This is the underside of a wall cabinet 400 mm wide and 200 deep, through which all its cables enter. Measure x from mid-width, y inward from the door's outer face, and heights from the underside.

The back and sides, 1.2 mm sheet, stand on it. Below it hangs a gland plate, 315 x 95, centred at y = 125, on eight M4 screws at x = ±50 and ±150, y = 85 and 165. Its cable glands, up to 39 mm across, lie between x = -119 and 90. The door's foam, 10 wide with its upper edge at height 21, needs a face at y = 5.5. Gutters outside x = ±178 come down both sides and must drain; the door's edge also swings through there, about an axis at x = 189.4, y = 11.3. A stay bracket behind the sill, at y = 22.7, brings in 320 N. Two M6 earth studs stand at 160/55 and 80/65.

IP54, splashed, indoors. We have no press for panels. 3,000 a year.

The floor has to close the cabinet, seal against the door and let cables in. It is 1.2 mm DC01, laser cut, bent three times, welded to the body and then powder coated; a brake does this without a panel press.

At the front the sheet rises 21 mm, runs forward to y = 5.5 and turns down 9 mm. That last strip is the sealing face for the foam. The upright behind it gives the stay bracket a long face to be welded to.

The sealing edge stops at x = ±186, and at ±181 behind y = 11.3. Water from the side gutters can fall out past its ends, and the door's flange has room to swing.

The cable opening is 285 x 65 mm with 5 mm corners, so every gland lies inside it. Eight 5.4 mm holes take blind clinch nuts for the M4 screws. Their centres are 7.5 mm outside the opening's edge, which leaves at least 4.8 mm of sheet between hole and opening.

The model, in build123d:

```python
"""Floor, drawn upside down: z = 0 is the cabinet's mid-height, the underside lies at z = 300, and a height above it is 300 - z."""

from build123d import *

WIDTH, HEIGHT, DEPTH = 400, 600, 200
SHEET = 1.2  # also its inside bend radius
OPEN_W, OPEN_H, LIP_END, RETURN, LIP_Y, FACE_Y = 354, 558, 362, 9, 5.5, 21.5  # gutter and sealing lip
ENTRY = (285, 65)
ENTRY_Y = 125
ENTRY_SCREWS = GridLocations(100, 80, 4, 2).locations
EYE = 5.2
BODY_LEAF = 2
HINGE_Y = LIP_Y + SHEET + BODY_LEAF + EYE / 2
CUT = Mode.SUBTRACT


def folded(middle, thickness, radius):
    """Section of a bent sheet about its middle line."""
    with BuildSketch() as section:
        with BuildLine():
            FilletPolyline(*middle, radius=radius + thickness / 2)
        trace(line_width=thickness)
    return section.sketch


def gutter(opening, outside):
    """Middle line from the sealing return over lip and front flange to the wall."""
    lip, wall, front, face = (opening + SHEET) / 2, (outside - SHEET) / 2, LIP_Y + SHEET / 2, FACE_Y + SHEET / 2
    return [(opening / 2 + RETURN, front), (lip, front), (lip, face), (wall, face)]


def make_roof():
    with BuildPart() as roof:
        with BuildSketch(Plane.YZ):
            add(folded([(y, z) for z, y in gutter(OPEN_H, HEIGHT)] + [(DEPTH, (HEIGHT - SHEET) / 2)], SHEET, SHEET))
        extrude(amount=WIDTH / 2, both=True)
        with GridLocations(WIDTH, 0, 2, 1):  # the lip ends short: the gutter drains, and the door's flange swings past
            Box(WIDTH - OPEN_W - 2 * RETURN, 2 * FACE_Y, HEIGHT, mode=CUT)
            with Locations((0, FACE_Y)):
                Box(WIDTH - LIP_END, 2 * (FACE_Y - HINGE_Y), OPEN_H + 4 * SHEET, mode=CUT)
    return roof.part


with BuildPart() as floor:
    add(make_roof())
    with BuildSketch(Pos(0, ENTRY_Y, HEIGHT / 2)):
        RectangleRounded(*ENTRY, 5)
        with Locations(ENTRY_SCREWS):
            Circle(5.4 / 2)
    extrude(amount=-SHEET, mode=CUT)

result = floor.part
```
